A solder-wire feeder hangs on each side of a soldering robot's moving head. Design the piece that holds it; the same piece has to serve left and right. The head has a thin cover that must slide off forward while the feeders stay in place.

Measured from the midpoint between two M4 threads in the head's side face:
- The threads are 48.5 mm above and below, 9 mm deep.
- The cover's skin lies 0.4 to 1.4 mm off that face. At each thread it has a slot 16 mm high, open to the rear, which starts 9 mm ahead of the thread.
- The feeder's plate is 8 mm thick. Its edge stands 7.4 mm off the face and has two M3 threads, 6.5 mm deep, 40 mm ahead and 22 mm above and below.
- Feeder and full reel weigh 2 kg, acting about 70 mm out and 90 mm ahead.

Quantity: 600 a year.

The cover's skin lies between the head and the feeder, so the bracket may touch the head only through the two slots. It is a flat 6061 plate, 54 × 111 × 5.5 mm, with two feet 1.9 mm high. The feet are 16 × 14 mm and pass through the slots with 1 mm to spare above and below. The plate then stands 0.5 mm off the cover, which can slide out from behind it.

The M3 screws for the feeder enter from the cover's side. Their heads are sunk 3 mm, so they lie flush and cannot scratch it.

The load is small: 20 N at 90 mm, shared by screws 97 mm apart, is 19 N fore or aft on each; with half the weight, 10 N downward, that makes 21 N across each. The 70 mm outward add a pull of about 14 N on the upper one. The plate is symmetrical about its middle, so turning it over gives the other hand. Milling takes two set-ups.

The part in CadQuery (millimetres):

```python
"""Feeder bracket, as it sits on the head's right side: x runs to the rear, y up and z outward.
The origin is 44 mm ahead of the midpoint between the M4 threads, and 1.9 mm off the head's face."""

import cadquery as cq

CLEAR = {3: 3.4, 4: 4.5, 5: 5.5, 6: 6.6}
SINK = {3: 6, 4: 8, 5: 9.5, 6: 11}
THIN = 1
PLATE = 10
COVER_PLAY = 0.4  # on each side between a folded cover and what it slides over, for paint and bending
COLUMN_Y = 542
GUIDE = {15: (15, 10, 40, 4.5, 16, 4, 32, 42, 20, 25, 4), 12: (12, 8, 25, 4.5, 13, 3, 27, 35, 15, 20, 3.5), 9: (9, 6.5, 20, 3.5, 10, 2, 20, 29, 10, 15, 3)}
SEAT = 20
CARRIAGE_W = SEAT + GUIDE[15][4]
PROFILE_D = 38
PROFILE_MID = SEAT - PROFILE_D / 2
HEAD_W = 118
Z_PLATE_W = HEAD_W - 2 * (THIN + COVER_PLAY)
ARM_L = 64
X_FLANGE_Y = COLUMN_Y + PROFILE_MID
Z_FLANGE_Y = X_FLANGE_Y - CARRIAGE_W - PLATE - ARM_L
COVER_SCREW_W = 13
FEEDER_X = 93
FEEDER_Y = 376
FEEDER_T = 8
FEEDER_IN = -28
BRACKET_T = 5.5
BRACKET_H = 111
BRACKET_SCREWS = 97
FEEDER_SCREWS = 44
BRACKET_X, BRACKET_FOOT = FEEDER_X + FEEDER_IN - BRACKET_T, (16, BRACKET_H - BRACKET_SCREWS)  # two feet reach through slots in the head cover

screw, foot = Z_FLANGE_Y - COVER_SCREW_W - FEEDER_Y, BRACKET_X - Z_PLATE_W / 2

feet = (
    cq.Workplane("XY", origin=(screw, 0, -foot))
    .rarray(1, BRACKET_SCREWS, 1, 2)
    .rect(*BRACKET_FOOT)
    .extrude(foot)
    .edges("|Z")
    .fillet(2)
)

bracket = (
    cq.Workplane("XY", origin=(screw / 2 + 3, 0, 0))
    .rect(screw + 10, BRACKET_H)
    .extrude(BRACKET_T)
    .edges("|Z")
    .fillet(2)
    .union(feet)
    .copyWorkplane(cq.Workplane("XY", origin=(screw, 0, BRACKET_T)))
    .rarray(1, BRACKET_SCREWS, 1, 2)
    .hole(CLEAR[4])
    .copyWorkplane(cq.Workplane("YX", origin=(FEEDER_T / 2, 0, 0)))
    .rarray(FEEDER_SCREWS, 1, 2, 1)
    .cboreHole(CLEAR[3], SINK[3], 3)
)

result = bracket
```
